Each road wheel of a tracked robot turns on a stub axle that sticks out of a swinging arm. Dimensions run outward from the wheel's inner face.

- The arm is 12 mm steel plate with a reamed 16 mm hole, from −22 to −10 mm. The axle stays in it for life.
- Two 6201 bearings (12 × 32 × 10 mm) sit at 0–10 and 54–64 mm, with a spacer between their inner rings. The rings' outside is 18.4 mm.
- Rings and spacer must be clamped together from the outer end. The wheel comes off with hand tools.
- A cap closes the wheel at 83 mm.
- Design load: half the robot's weight on one wheel, doubled for shock, is 1,100 N at 39 mm.
- Mud and water.
- 160 a year.

Bending peaks where the 12 mm journal meets its shoulder: 1,100 N × 39 mm = 43 N·m, or 253 MPa. S235 would yield there. Quenched and tempered 42CrMo4 has ample margin, even with the 110 MPa that the tightened nut adds, and the axle is turned from bar in that state.

The root is 16.05 mm, pressed into the arm's hole up to a 20 mm collar. The collar narrows to 17.6 mm at the bearing, so it touches the inner ring only.

The journal stops at 63 mm, 1 mm inside the outer bearing. A nut and washer on the M10 end therefore press on the rings and not on the axle. Tightened to 25 N·m, the nut pulls with about 12.5 kN. In the 7.8 mm thread relief that makes 262 MPa, again too much for mild steel. The thread ends at 81 mm, under the cap.

The part in CadQuery (millimetres):

```python
"""Wheel axle."""

import cadquery as cq

BEARINGS = {"684": (4, 9, 4), "685": (5, 11, 5), "686": (6, 13, 5), "688": (8, 16, 5), "6902": (15, 28, 7), "6805": (25, 37, 7), "6806": (30, 42, 7),
            "6002": (15, 32, 9), "6201": (12, 32, 10), "6204": (20, 47, 14)}
PRESS = 0.05
RING_FIT = 0.01  # tight where a bearing's ring turns under its load (k5, M6), loose where it stands (g6)
WHEEL_IN = 173
WHEEL_SPAN = 64
PIVOT_D = 16
ARM_T = 12
ARM_Y = 151
AXLE_L = WHEEL_SPAN - 1
AXLE_THREAD = 18
AXLE_RELIEF = 2.5


def inner_ring_d(name):
    bore, d, _ = BEARINGS[name]
    return bore + 0.32 * (d - bore)


def journal(bearing, root):
    """An axle's corners from its collar outward; Z = 0 is the wheel's inner face. The journal ends inside the outer bearing, so the nut clamps both inner rings and their spacer."""
    r, shoulder = (BEARINGS[bearing][0] - RING_FIT) / 2, round(inner_ring_d(bearing) / 2 - 0.4, 1)
    end = AXLE_L + AXLE_THREAD
    return [(shoulder + 1.2, root), (shoulder + 1.2, -3), (shoulder, -1), (shoulder, 0), (r, 0), (r, AXLE_L - 0.2), (r - 0.2, AXLE_L),
            (3.9, AXLE_L), (3.9, AXLE_L + AXLE_RELIEF), (5, AXLE_L + AXLE_RELIEF), (5, end - 1.1), (5 - 1.1, end), (0, end)]


def make_wheel_axle():
    """Its root is pressed into the wheel's arm."""
    root, seat = ARM_Y - WHEEL_IN, (PIVOT_D + PRESS) / 2
    return (
        cq.Workplane("XZ")
        .polyline([(0, root), (seat - 0.8, root), (seat, root + 0.8), (seat, root + ARM_T), *journal("6201", root + ARM_T)])
        .close()
        .revolve(360, (0, 0, 0), (0, 1, 0))
    )


result = make_wheel_axle()
```
